The platform of a wafer lift stands on four rollers that run on ramps 5.5 mm wide, and each roller needs a short axle on the platform's upright side, which makes 80 axles a year. The roller is a ball bearing, 4 mm bore, 8 mm outside and 3 mm wide; its middle must run 3.25 mm off the side face, over the middle of the ramp, with its inner ring held fast and its outer ring free. Each roller's height must be adjustable in place by 0.2 mm up and down, to level the chuck above; platform, turntable, chuck and wafer weigh 3.9 N, which may rest on two rollers while this is done, in parts made for vacuum and a bake at 80 °C.

The axle has to carry the roller, space it from the platform and allow a small adjustment. A turned sleeve of 304 on one M2 screw does all three.

Its bore is 2.4 mm, so it can shift (2.4 - 2) / 2 = 0.2 mm any way round the screw. With the chuck level, the screw is tightened and friction holds the setting. The load is small: 2 N at 3.25 mm from the platform gives 6.5 N·mm.

The collar is 3.25 - 1.5 = 1.75 mm long, which sets the roller over the middle of its ramp. At 5 mm across, it bears near the bearing's bore and stays clear of the outer ring.

The seat is 3.99 mm across for the 4 mm bore, and 2.9 mm long. That is 0.1 mm shorter than the bearing, so the washer under the screw's head clamps the inner ring and not the end of the axle.

CAD program (build123d, mm):

```python
"""Axle. The roller's shoulder is z = 0. It has 0.2 of float on its screw, which is tightened with the chuck level and the roller on its ramp."""

from build123d import *

CLEAR = {2: 2.4, 3: 3.4, 4: 4.5, 6: 6.6}
RAIL_W = 5.5
GAP = 1
LIFT_GUIDE = 46
WEDGE_X = LIFT_GUIDE - (GAP + RAIL_W) / 2
WHEEL_BORE = 4
WHEEL_W = 3
PLATFORM_W = 79
PINCH = 0.1
AXLE_D = WHEEL_BORE - 0.01
AXLE_L = WHEEL_W - PINCH
COLLAR_OD = 5
AXLE_COLLAR = WEDGE_X - WHEEL_W / 2 - PLATFORM_W / 2
UP, DOWN = (Align.CENTER, Align.CENTER, Align.MIN), (Align.CENTER, Align.CENTER, Align.MAX)

with BuildPart() as axle:
    Cylinder(COLLAR_OD / 2, AXLE_COLLAR, align=DOWN)
    Cylinder(AXLE_D / 2, AXLE_L, align=UP)
    Hole(CLEAR[2] / 2)

result = axle.part
```
